Two cable sockets inside a robot's tilting housing need a panel that stays in place when the hollow journal above it is taken off to change the cables. Measured from the journal's axis, the panel lies on the flat floor of a 50 mm bore with a 26 mm hole in its middle for the backs of the sockets; the floor has four M5 threads at 45° to the axes and two M3 threads on the x axis, all on a 38 mm circle, and the journal's end, which has a 6 mm hole over each M3 thread for a screw's head, is clamped down onto the panel by the M5 screws. The sockets, 14 × 10 and 16 × 7.5 mm, snap into 1.5 mm sheet and are plugged by hand in dry air; 1,500 panels are needed a year.

The sockets' snaps set the sheet at 1.5 mm. A flat laser-cut disc of galvanised DX51D is enough, since the space is dry and the panel carries only plugging forces and the journal's clamping.

The disc is 49.4 mm across and drops into the bore with 0.3 mm all round. The two windows stand side by side with their long sides parallel, centred 5 mm and 5.75 mm either side of the axis. A 1.8 mm bar remains between them, and their farthest corners lie 12.6 mm out, inside the 26 mm hole. Their different sizes keep power and signal apart. The windows are 14.2 × 10.2 and 16.2 × 7.7 mm, 0.2 mm more each way than the sockets, because a window of exactly the socket's size won't take it if the laser cuts a little small.

Four 5.5 mm holes let the journal's screws through. Two 3.4 mm holes take M3 screws of the plate's own, so the sockets stay put while the journal is off.

The model, in build123d:

```python
"""Socket plate. It holds the tilt's two sockets, at the foot of the cable journal."""

import math
from build123d import *

METRIC = {3: (0.5, 2.5, 3.4, 5.5, 2.5), 4: (0.7, 3.3, 4.5, 7, 3), 5: (0.8, 4.2, 5.5, 8.5, 4), 6: (1, 5, 6.6, 10, 5), 8: (1.25, 6.8, 9, 13, 6)}


def circle(radius, angles, centre=(0, 0)):
    return [(centre[0] + radius * math.cos(math.radians(a)), centre[1] + radius * math.sin(math.radians(a))) for a in angles]


CABLE_SCREWS = circle(19, (45, 135, 225, 315))
CABLE_TAP = (5, 10)
BRACKET_T = 1.5
POWER_SOCKET, SIGNAL_SOCKET = SOCKET_SIZES = (14, 10), (16, 7.5)  # six poles at 4.2 pitch, and ten at 3
CHEEK_SOCKETS = (5, -5.75)
WINDOW_PLAY = 0.2  # a window is so much longer and wider than its socket, for the laser's tolerance
PLATE_D = 49.4
PLATE_SCREWS = circle(19, (0, 180))
PLATE_TAP = (3, 5.5)

with BuildPart() as plate:
    with BuildSketch():
        Circle(PLATE_D / 2)
        for x, size in zip(CHEEK_SOCKETS, SOCKET_SIZES):
            with Locations((x, 0)):
                Rectangle(*(side + WINDOW_PLAY for side in size[::-1]), mode=Mode.SUBTRACT)
        for places, tap in ((CABLE_SCREWS, CABLE_TAP), (PLATE_SCREWS, PLATE_TAP)):
            with Locations(*places):
                Circle(METRIC[tap[0]][2] / 2, mode=Mode.SUBTRACT)
    extrude(amount=BRACKET_T)

result = plate.part
```
